A sewer crawler's body stands on two wheeled legs, and this part joins the legs under the body. The body must lift off without tools while the legs stay joined. Datum: the body's underside below its middle axle; x sideways, y rearward, mm.

- Body: underside 88 wide with its side covers, y −131 to 131, with 6.1 mm holes 5 deep at (0, ±80) and M5 threads at (0, −106) and (0, 126.5). A hex key must reach a screw above (0, −127).
- Legs: flat feet at the same height, x ±78 to ±105.5, where each leg's wall runs on down past the foot, with M6 threads at x ±98 (y −18, 0, 18) and x ±84 (y ±11), and 4 mm dowel holes at x ±98 (y ±9).
- Load: 300 N sideways at one tyre, 236 below the datum.
- Dirty water must drain off.

Sideways load decides this piece. Taken at mid-depth, 300 N × 228 mm is 68 N m. A plain 4 mm plate would see about 440 MPa at the inner bolt holes, well past the yield of 6061-T6. A cross rib 48 wide and 16 deep, less two 6.6 mm holes, sees 46 MPa.

So I mill it from plate, with a 4 mm web under the body, the cross rib from leg to leg, and a 22 mm rib lengthwise. The long rib stops short of both M5 places, where a wing screw needs only the thin web to reach its thread.

Two tight 6 mm pin seats place the body, and four 4 mm dowels place the legs. All holes are made from above in one set-up, so that legs and body agree. A 4.5 mm hole lets the hex key through, and four 6 mm holes beside the body drain the top.

The model, in FreeCAD:

```python
"""Saddle. Ties the legs into one carriage. The crawler is set on its two pins, and held down by two wing screws."""

import math
import FreeCAD as App
import Part
from FreeCAD import Vector

SIDES = (1, -1)
DOWN = Vector(0, 0, -1)
CLEAR = {1.6: 1.8, 2: 2.2, 2.5: 2.7, 3: 3.4, 4: 4.5, 5: 5.5, 6: 6.6}
LEAD_IN = 0.4  # at the mouths of pin seats
HULL_Y = 131
ROOM_REAR = 122
COVER_X = 44
STERN_Y = 138
LOCK_Y = -127
INNER_T = 2.5
LEG_IN = 108
LEG_INSIDE = LEG_IN - INNER_T
TIGHT = -0.02
SADDLE_T, SADDLE_RIB = 4, 16
SADDLE_SCREWS = [(s * 98, y) for s in SIDES for y in (-18, 0, 18)]
SADDLE_DOWELS = [(x, y / 2) for x, y in SADDLE_SCREWS if y]
FOOT_SCREWS = [(s * 84, t * 11) for s in SIDES for t in SIDES]
BELLY_SCREWS, BELLY_PINS = [(0, -106), (0, ROOM_REAR + 4.5)], [(0, -80), (0, 80)]


def outline(*points):
    """A face through corners (u, v). A third number rounds the corner."""
    corners = []
    for before, here, after in zip(points[-1:] + points[:-1], points, points[1:] + points[:1]):
        at, size = Vector(here[0], here[1], 0), here[2]
        back = (Vector(before[0], before[1], 0) - at).normalize()
        on = (Vector(after[0], after[1], 0) - at).normalize()
        half = back.getAngle(on) / 2
        leg = size / math.tan(half)
        crown = at + (back + on).normalize() * (size / math.sin(half) - size)
        corners.append((at + back * leg, crown, at + on * leg))
    edges = []
    for (start, crown, end), following in zip(corners, corners[1:] + corners[:1]):
        edges.append(Part.Arc(start, crown, end).toShape())
        edges.append(Part.LineSegment(end, following[0]).toShape())
    return Part.Face(Part.Wire(edges))


def both_sides(half):
    """A face from the corners of its right half."""
    return outline(*half, *((-p[0], *p[1:]) for p in half[::-1]))


def plain(d, depth):
    return Part.makeCylinder(d / 2, depth, Vector(0, 0, 0), DOWN)


def seat_bore(d, depth, lead=LEAD_IN):
    mouth = Part.makeCone(d / 2 + lead, d / 2, lead, Vector(0, 0, 0), DOWN)
    return mouth.fuse(Part.makeCylinder(d / 2, depth - lead, Vector(0, 0, -lead), DOWN))


def holes(hole, points):
    """Copies of a hole, one at each point of the top face."""
    return [hole.translated(Vector(x, y, 0)) for x, y in points]


end = LEG_INSIDE - 0.3
plate = [(COVER_X, -HULL_Y, 5), (COVER_X, -58, 8.5), (end, -24, 3), (end, 24, 3), (COVER_X, 58, 8.5), (COVER_X, STERN_Y, 5)]
ribs = [(11, -92, 5), (11, -24, 12), (end, -24, 3), (end, 24, 3), (11, 24, 12), (11, 112, 5)]
saddle = both_sides(plate).extrude(DOWN * SADDLE_T)
saddle = saddle.fuse(both_sides(ribs).extrude(DOWN * SADDLE_RIB)).removeSplitter()

cuts = holes(plain(CLEAR[6], SADDLE_RIB), SADDLE_SCREWS + FOOT_SCREWS)
cuts += holes(seat_bore(4 + TIGHT, 6), SADDLE_DOWELS)
cuts += holes(seat_bore(6 + TIGHT, 10.5), BELLY_PINS)
cuts += holes(plain(CLEAR[5], SADDLE_T), BELLY_SCREWS)
cuts += holes(plain(CLEAR[4], SADDLE_T), [(0, LOCK_Y)])
cuts += holes(plain(6, SADDLE_RIB), [(s * 64, t * 10) for s in SIDES for t in SIDES])  # drains

result = saddle.cut(cuts).removeSplitter()
Part.show(result)
```
